The sheet-metal hood of a welding head is 224 mm wide and 286 mm high. It is bent from 1.5 mm steel as right side, roof and a short left lip that ends 266 mm above the bottom. Please supply the rest of the left side, to be welded to that lip and coated with the hood.

Depths are from the head's front face, heights from the bottom. The front cover's inside is at 1.5 mm depth, and its side lip overlaps yours outside, back to 17 mm. The lip has 4.5 mm holes for M4 screws at 11 mm depth, 27 and 251 mm up. The floor's flange, inside, has an M4 nut at 26 mm depth, 50 mm up. The steel back plate ends at 111 mm depth, with an M4 thread in its edge at 105.5 mm, 50 mm up. Operators touch this panel. 60 a year.

It is a flat panel, because the hood could not be bent with a full left side: a 286 mm leg would swing into the brake's punch across a roof only 224 mm wide. A butt weld to the lip, ground flush, hides the joint under the powder coat.

DC01 sheet of 1.5 mm matches the hood for welding. The panel is laser cut to 108 x 266 mm. It runs from 3 mm depth, 1.5 mm short of the cover, to the back plate's rear face at 111 mm.

Sheet this thin holds only two turns of an M4 thread. The two front holes are therefore 5.4 mm, for self-clinching M4 nuts that take the cover's screws. The two holes 50 mm up are plain 4.5 mm, since floor and back plate have their own threads. The outer free edges are chamfered by 0.3 mm for the operator's hands.

The part in CadQuery (millimetres):

```python
"""Hood side: x = 0 at the head's middle, y = 0 at 65 mm depth and growing to the back, z = 0 at the bottom."""

import cadquery as cq

CLEAR = {3: 3.4, 4: 4.5, 5: 5.5, 6: 6.6, 8: 9, 10: 11}  # ISO 273 medium
SHEET, SHEET_R = 1.5, 1.5  # the head's sheet metal: thickness, inside bend radius
SHEET_BREAK = 0.3
BOX_W = 224
BOX_FRONT = -65
BOX_H = 286
COVER_SCREW_Y = -54
COVER_SCREW_Z = (27, 251)
SIDE_SCREW_Z = 50
FLOOR_SCREW_Y = -39
CARRIAGE_Y, CARRIAGE_T = 35, 11
CARRIAGE_BACK = CARRIAGE_Y + CARRIAGE_T
HOOD_SEAM = BOX_H - 20  # the left side is butt welded here and ground flush
CLINCH_HOLE = 5.4  # self-clinching nut M4

SIDE_FRONT = BOX_FRONT + SHEET + SHEET_R

side = (
    cq.Workplane("YZ", origin=(-BOX_W / 2, 0, 0))
    .moveTo(SIDE_FRONT, 0)
    .rect(CARRIAGE_BACK - SIDE_FRONT, HOOD_SEAM, centered=False)
    .extrude(SHEET)
    .faces("<X")
    .edges("not >Z")
    .chamfer(SHEET_BREAK)
    .pushPoints([(y, SIDE_SCREW_Z) for y in (FLOOR_SCREW_Y, CARRIAGE_Y + CARRIAGE_T / 2)])
    .circle(CLEAR[4] / 2)
    .cutThruAll()
    .pushPoints([(COVER_SCREW_Y, z) for z in COVER_SCREW_Z])
    .circle(CLINCH_HOLE / 2)
    .cutThruAll()
)

result = side
```
